Design the fastener that holds a damper's foot valve together for life, sealed in oil. The parts are stacked on it and have 8.2 mm bores; from below they are a 2.5 mm washer, a 0.3 mm washer, four bending discs of 0.2 mm, a sintered body 9.6 mm high and a steel stop 8.5 mm high. The discs must stay centred and flex freely. Oil pressure of up to 38 bar acts on discs 23 mm across. Below the stack there is 3.6 mm of room, above it 10 mm before the piston's nut comes near. We build 30,000 valves a year.

Nobody will open this valve, and a nut that loosened would let the discs leak, so I use a rivet. It is cold headed from soft C10C wire.

The stack adds up to 21.7 mm, which is the grip. The shank is plain and 8 mm thick all along, so the discs sit on a smooth surface with 0.1 mm of play each side. A head 14 mm across and 2.5 mm high leaves 1.1 mm below it.

The tail is hollow, 5 mm wide and starting 3 mm inside the grip, so that it can be spun outward without swelling the whole shank. It ends as a collar 11 mm across and 1.2 mm high on the stop.

If 38 bar pushed on the full disc area, the pull would be 3.8 × 415 = 1,580 N. On the hollow section of 31 mm² that is about 50 MPa, which soft steel bears easily.

CAD program (FreeCAD, mm):

```python
"""Valve rivet. Its plain shank centres the base valve's discs; its hollow tail is spun over the valve stop"""

import FreeCAD as App
import Part
from FreeCAD import Vector

LEDGE_AT = 30
STUD_D = 8
LAND_H = 0.8
HUB_H = 6.5
STOP_T = 2
FOOT_H = 5
BASE_VALVE_T = 8
DISC_T = 0.2
COMPRESSION_DISCS = 4
PIVOT_T = 0.3
WASHER_T = 2.5
RIVET_HEAD_D, RIVET_HEAD_H, RIVET_TAIL_D, RIVET_TAIL_H, RIVET_HOLLOW_D, RIVET_HOLLOW_L = 14, 2.5, 11, 1.2, 5, 3
BASE_VALVE_AT = LEDGE_AT + FOOT_H
BASE_CHECK_AT = BASE_VALVE_AT + BASE_VALVE_T + LAND_H
RIVET_AT = BASE_VALVE_AT - LAND_H - COMPRESSION_DISCS * DISC_T - PIVOT_T - WASHER_T
RIVET_GRIP = BASE_CHECK_AT + HUB_H + STOP_T - RIVET_AT


def rim(shape, diameter, z):
    """Circular edges of the given diameter centred at height z"""
    return [
        e for e in shape.Edges
        if isinstance(e.Curve, Part.Circle)
        and abs(e.Curve.Radius - diameter / 2) < 1e-5
        and abs(e.Curve.Center.z - z) < 1e-5
    ]


head = Part.makeCylinder(RIVET_HEAD_D / 2, RIVET_HEAD_H, Vector(0, 0, -RIVET_HEAD_H))
head = head.makeFillet(0.8, rim(head, RIVET_HEAD_D, -RIVET_HEAD_H))
head = head.makeFillet(0.4, rim(head, RIVET_HEAD_D, 0))

shank = Part.makeCylinder(STUD_D / 2, RIVET_GRIP)

tail = Part.makeCylinder(RIVET_TAIL_D / 2, RIVET_TAIL_H, Vector(0, 0, RIVET_GRIP))
tail = tail.makeFillet(0.8, rim(tail, RIVET_TAIL_D, RIVET_GRIP + RIVET_TAIL_H))

hollow = Part.makeCylinder(
    RIVET_HOLLOW_D / 2, RIVET_HOLLOW_L + RIVET_TAIL_H, Vector(0, 0, RIVET_GRIP - RIVET_HOLLOW_L)
)
hollow = hollow.makeFillet(0.5, rim(hollow, RIVET_HOLLOW_D, RIVET_GRIP - RIVET_HOLLOW_L))

rivet = head.fuse(shank).fuse(tail).cut(hollow).removeSplitter()
result = rivet.makeFillet(1, rim(rivet, RIVET_HOLLOW_D, RIVET_GRIP + RIVET_TAIL_H))
Part.show(result)
```
